This gear turns a track's drive shaft on a 32 kg robot, at half its pinion's speed. Measure from the inner face of the shaft's bearing, inward into the hull.

The steel pinion has 32 teeth, module 1.5, 20 degrees, and lies from 6.2 to 16.7 mm, 72 mm from the shaft's centre. The shaft's seat is 34.92 mm across, with a 6 × 6 × 14 mm key that stands 2.5 mm proud. A circlip holds the gear at 16 mm, with 0.15 mm of play. At the other end it may touch the bearing's inner ring, 41 mm across, but not the outer ring, which begins at 49 mm; the seal between them is recessed.

Torque is 12 N m, with peaks of 24, at 75 rpm. The hull is dry but dusty. We build twenty a year, and mass matters.

Half speed with a 32-tooth pinion means 64 teeth, and at module 1.5 the centres come to 72 mm as given. The peak puts 24 / 0.048 = 500 N on the teeth. Over a 10 mm face the root stress is about 500 / (1.5 × 10 × 0.42) = 80 MPa, so 7075 aluminium carries it at a third of steel's mass. The flanks meet at about 430 MPa under that peak, and bare aluminium soon wears against steel in dust. A thin decorative coat would soon wear through, so the gear is hard anodised dark grey, 0.03 mm thick, with the bore and keyway masked, and its teeth are greased before they run. Half of the coat grows outward, so a tooth gains 0.03 mm of the 0.12 mm that it is thinned for backlash. Such a coat can halve the alloy's fatigue strength of about 160 MPa, but the steady 12 N m puts only 40 MPa on the roots.

The teeth sit at the inner end, in line with the pinion. A 47 mm hub fills the remaining 6 mm to the bearing and stays inside the outer ring. It makes the bore 16 mm long, enough for the whole key. The key's straight part presses on the hub with 1,370 N over 8 × 2.5 mm, about 70 MPa.

Eight 16 mm holes lighten the web and leave 4.6 mm under the tooth roots. The blank is turned, the keyway broached and the teeth hobbed, all with standard tools.

CAD program (CadQuery, mm):

```python
"""Drive gear. Its inner end lies on z = 0, 16 mm from the bearing, and +Z points toward the bearing."""

import math
import cadquery as cq

KEY = 6
KEY_HUB = 2.8
LEAD = 0.5  # lead-in chamfer
DRIVE_M = 1.5
DRIVE_GEAR = 64


def keyway(d, z0, z1, width=KEY, depth=KEY_HUB):
    """A hub's broached keyway, toward +Y."""
    return cq.Workplane("XY", origin=(0, 0, z0)).box(width, d / 2 + depth, z1 - z0, centered=(True, False, False))


def involute(module, teeth, backlash):
    """A 20 degree involute wheel with the middle of a tooth on +X. Its roots lie outside the base circle."""
    pitch, angle = module * teeth / 2, math.radians(20)
    base, root, tip = pitch * math.cos(angle), pitch - 1.25 * module, pitch + module

    def half(r):
        a = math.acos(base / r)
        return (math.pi * module / 2 - backlash) / (2 * pitch) + math.tan(angle) - angle - math.tan(a) + a

    def at(r, a):
        return (r * math.cos(a), r * math.sin(a))

    step = 2 * math.pi / teeth
    radii = [root + (tip - root) * f for f in (0, 0.12, 0.35, 0.65, 1)]
    wheel = cq.Workplane("XY").moveTo(*at(root, -half(root)))
    for k in range(teeth):
        c = k * step
        rising = [at(r, c - half(r)) for r in radii]
        falling = [at(r, c + half(r)) for r in reversed(radii)]
        wheel = (
            wheel.spline(rising[1:], includeCurrent=True)
            .threePointArc(at(tip, c), falling[0])
            .spline(falling[1:], includeCurrent=True)
            .threePointArc(at(root, c + step / 2), at(root, c + step - half(root)))
        )
    return wheel.close()


BACKLASH = 0.08
GEAR_HUB = 16


def make_drive_gear():
    """Aluminium 7075-T6, hard anodised 0.03 thick with the bore and keyway masked. Its teeth are greased before they run."""
    return (
        involute(DRIVE_M, DRIVE_GEAR, BACKLASH * DRIVE_M)
        .extrude(10)
        .union(cq.Workplane("XY").circle(23.5).extrude(GEAR_HUB))
        .cut(cq.Workplane("XY").circle(17.5).extrude(GEAR_HUB))
        .faces(">Z").edges().chamfer(LEAD)
        .faces("<Z").edges(cq.selectors.RadiusNthSelector(0)).chamfer(LEAD)
        .cut(cq.Workplane("XY").polarArray(67 / 2, 22.5, 360, 8).circle(16 / 2).extrude(10))
        .cut(keyway(35, 0, GEAR_HUB))
    )


result = make_drive_gear()
```
